- 100,000 a year, for the back of a small indoor drone, where thumbs press and people look first.
- Job: cover four open core holes in the drone's spine, up to 2.4 across, at (±7.3, −50.2) and (±8.6, −27), and frame the power key. A place for a badge is wanted near the nose.
- Datum: centre line x 0; y toward the tail; z up from the floor; mm.
- Recess in the ABS spine: 20.7 × 34.5, corner radius 2.75, centred at y −34.6, 1.25 deep. Its floor has two holes of 1.7 at (0, −37) and (0, −47), with free space below z 41.
- The spine's crown, with which the top must be flush: z 44.3 at y −63, 43.8 at −36, 40.9 at −9; across, an arc that falls 1.2 at x ±20.
- Power key cap: 7.6 × 8.6, centred at y −26, moving vertically.

This is a cover that must lie flush on a doubly curved spine, so it is moulded, in ABS to match the spine and bond well to it. The top follows the crown and the underside runs parallel 1.25 mm below, which fills the recess exactly. That leaves no room for a film of glue, so the panel is bonded with a thin solvent cement, which softens both ABS faces and adds no height.

The outline is 20.1 × 33.9 mm and leaves an even 0.3 mm joint all round. It still covers the four core holes. The opening for the key is 8.0 × 9.0 mm, 0.2 mm clear of the cap on each side.

Two pegs on the centre line, 1.5 mm thick at the root and 1.4 mm at the tip, place the panel while the adhesive sets. The mould is fed through the end of the rear peg, which hangs out of sight below the recess, so no gate mark shows on top.

A groove 0.6 mm wide and 0.35 mm deep, 11.4 × 5.6 mm over its outer edge, outlines a 10.2 × 4.4 mm badge field. It leaves 0.9 mm of wall beneath.

The part in CadQuery (millimetres):

```python
"""Top panel. Lies flush in the spine, round the power key."""

import math
import cadquery as cq

DRAFT = 1.0
ROTOR_X = 50.0
SPINE = [(-90, 43.8), (-63, 44.3), (-36, 43.8), (-9, 40.9), (18, 36.7), (45, 31.7), (72, 25.4), (99, 17.6)]  # y, z of the crown
CROWN = 1.2
CROWN_X = 20.0
NOSE_Z = 45.0
CHEEK_Z = 37.3
PANEL_W, PANEL_L, PANEL_Y, PANEL_R = 20.4, 34.2, -34.6, 2.6
BADGE_W, BADGE_L, BADGE_Y, BADGE_R = 11.4, 5.6, -47.3, 1.4
PANEL_T = 1.25
PANEL_GAP = 0.3
GROOVE_W = 0.6
GROOVE_DEPTH = 0.35
PANEL_PEGS, PANEL_PEG_D, PANEL_PEG_Z = [(0, -37.0), (0, -47.0)], 1.6, 40.3
KEY_W, KEY_L, KEY_Y, KEY_R, KEY_PLAY = 7.6, 8.6, -26.0, 1.2, 0.2
KEY_Z = 39.6


def slope(degrees):
    return math.tan(math.radians(degrees))


def across(y):
    """The plane across the fuselage at y, with x and z as the product has them; it faces the nose."""
    return cq.Workplane("XZ", origin=(0, y, 0))


def posts(points, d, z0, z1, taper=0.0):
    """Round posts from z0 to z1; with a taper they narrow toward z1."""
    height = abs(z1 - z0)
    r0, r1 = d / 2, d / 2 - height * slope(taper)
    body = cq.Workplane("XY")
    for x, y in points:
        body = body.add(cq.Solid.makeCone(r0, r1, height, cq.Vector(x, y, z0), cq.Vector(0, 0, z1 - z0)))
    return body.combine()


def under_roof(drop=0.0):
    """All that lies under the crowned spine."""
    sections = []
    for y, z in SPINE:
        eave = z - drop - CROWN
        section = (
            across(y)
            .moveTo(-CROWN_X, eave)
            .threePointArc((0, z - drop), (CROWN_X, eave))
            .lineTo(ROTOR_X, eave)
            .lineTo(ROTOR_X, 0)
            .lineTo(-ROTOR_X, 0)
            .lineTo(-ROTOR_X, eave)
            .close()
        )
        sections.append(section.val())
    return cq.Workplane(obj=cq.Solid.makeLoft(sections))


def rounded_prism(w, l, r, y, z0, z1):
    """An upright prism with rounded corners, centred at y, from z0 to z1."""
    return (
        cq.Workplane("XY", origin=(0, y, z0))
        .box(w, l, z1 - z0, centered=(True, True, False))
        .edges("|Z")
        .fillet(r)
    )


def panel_prism(grow):
    """The top panel's outline, through the spine."""
    return rounded_prism(PANEL_W + 2 * grow, PANEL_L + 2 * grow, PANEL_R + grow, PANEL_Y, CHEEK_Z, NOSE_Z + 1)


def key_hole():
    return rounded_prism(KEY_W + 2 * KEY_PLAY, KEY_L + 2 * KEY_PLAY, KEY_R + KEY_PLAY, KEY_Y, KEY_Z - 1, NOSE_Z + 1)


groove = (
    rounded_prism(BADGE_W, BADGE_L, BADGE_R, BADGE_Y, CHEEK_Z, NOSE_Z + 1)
    .cut(rounded_prism(BADGE_W - 2 * GROOVE_W, BADGE_L - 2 * GROOVE_W, BADGE_R - GROOVE_W, BADGE_Y, CHEEK_Z, NOSE_Z + 1))
    .cut(under_roof(GROOVE_DEPTH))
)
pegs = posts(PANEL_PEGS, PANEL_PEG_D, NOSE_Z, PANEL_PEG_Z, DRAFT).intersect(under_roof(PANEL_T / 2))
panel = (
    panel_prism(-PANEL_GAP / 2)
    .intersect(under_roof())
    .cut(under_roof(PANEL_T))
    .cut(groove)
    .cut(key_hole())
    .union(pegs)
)

result = panel
```
